A motion sensor's housing is aimed by hand on this part, which hangs it from a light's wall cover and leads three 1.8 mm mains wires into it. From the centre of the housing's socket (12.2 mm radius, gripped by a 23 × 2 O-ring), the cover's port face lies 26 mm back, along an axis that rises 31° toward the wall, with a 21.5 mm mouth 4.5 deep, then 1/2-14 NPSM to 12 deep, an 18 × 2 O-ring in the mouth and a locknut 6.8 high outside. The housing must pan 26° each way and dip 67°, its socket reaches 5.6 mm behind the centre and has a slot 16.4 wide and 14.8 in radius in which something must stop the wires from being wound up; the load is the housing's weight and the hand, outdoors, and 100,000 are made a year.

Mains wires run inside and a hand moves the joint, so the arm should insulate. PBT with 30% glass, in a flame-retardant grade, does so and is stiff enough for a thread.

The ball is 24 mm across, 0.2 mm clear of the socket, so the O-ring does the gripping. It is cut open in front, where the wires fan out. Behind it the neck is only 11 mm thick, to leave the socket's mouth room to swing. Its bore is about 6 mm, and three 1.8 mm wires in a bundle need 3.9.

Two lugs, 4 mm wide and reaching 14.5 mm radius, stand on the ball and run in the housing's slot. They stop the roll, at 28° each way when the sensor looks level, so the wires can't be wound up.

The stem's thread serves port and nut, with an 18.3 mm groove between that squeezes the O-ring by 20%. The arm is injection moulded with a slide from each end. The groove is turned, so that no flash crosses the seal.

The part in CadQuery (millimetres):

```python
"""Sensor arm."""

import math

import cadquery as cq

STEM_D = 20.9
STEM_R, STEM_IN, LEAD_IN = STEM_D / 2, 12, 1.3
GROOVE_R, GROOVE_IN, GROOVE_W = 9.15, 3.6, 2.8
STEM_BORE_R = 7.6
BALL_OUT = 26
BALL_R = 12
BALL_NECK_R = 5.5
LUG_R = 14.5
LUG_ANGLE = 42
LUG_W = 4


def turned(*points):
    """The solid of revolution about Z of the outline (r, z) or (r, z, corner radius)."""
    corners = [p[:2] for p in points]
    outline = cq.Sketch().polygon(corners + corners[:1])
    for r, z, radius in (p for p in points if len(p) == 3):
        outline = outline.vertices(cq.selectors.NearestToPointSelector((r, z, 0))).fillet(radius).reset()
    return cq.Workplane("XZ").placeSketch(outline).revolve(360, (0, 0, 0), (0, 1, 0))


def stem_outline(face, groove=GROOVE_W):
    """A stem in a port whose face lies at z = face, from its end to just past its O-ring's groove."""
    end, flank = face - STEM_IN, face - GROOVE_IN
    return [(STEM_R - LEAD_IN, end), (STEM_R, end + LEAD_IN), (STEM_R, flank), (GROOVE_R, flank), (GROOVE_R, flank + groove), (STEM_R, flank + groove)]


BALL_END = -BALL_OUT - STEM_IN
BALL_MOUTH = 9.2
COLLAR_Z = -14.5

arm = (
    cq.Workplane("XY")
    .sphere(BALL_R)
    .cut(cq.Workplane("XY", origin=(0, 0, BALL_MOUTH)).circle(BALL_R + 1).extrude(BALL_R))
    .union(turned((0, 0), (BALL_NECK_R, 0), (BALL_NECK_R, COLLAR_Z + 1.5, 1), (STEM_R, COLLAR_Z), *reversed(stem_outline(-BALL_OUT)), (0, BALL_END)))
    # the circle where the neck meets the ball
    .edges(cq.selectors.BoxSelector((-1, -1, -BALL_R), (1, 1, 0)))
    .fillet(0.8)
    .cut(turned((0, BALL_MOUTH), (7.5, BALL_MOUTH), (7.3, -5.5, 4), (3.1, -8.7, 1), (3, COLLAR_Z - 1), (7.2, COLLAR_Z - 2.2, 1), (STEM_BORE_R, BALL_END), (0, BALL_END)))
)

# the stop lugs, each on a rib inside the ball
angle = math.radians(LUG_ANGLE)
root, tip = ((r * math.sin(angle), r * math.cos(angle)) for r in (BALL_R - 0.4, LUG_R))
lugs = (
    cq.Workplane("YZ")
    .polyline([(5.6, -8), (root[0], -8), root, tip, (8.2, 11.8), (5.8, 11.8)])
    .close()
    .extrude(LUG_W / 2, both=True)
    .mirror("XZ", union=True)
)

result = arm.union(lugs)
```
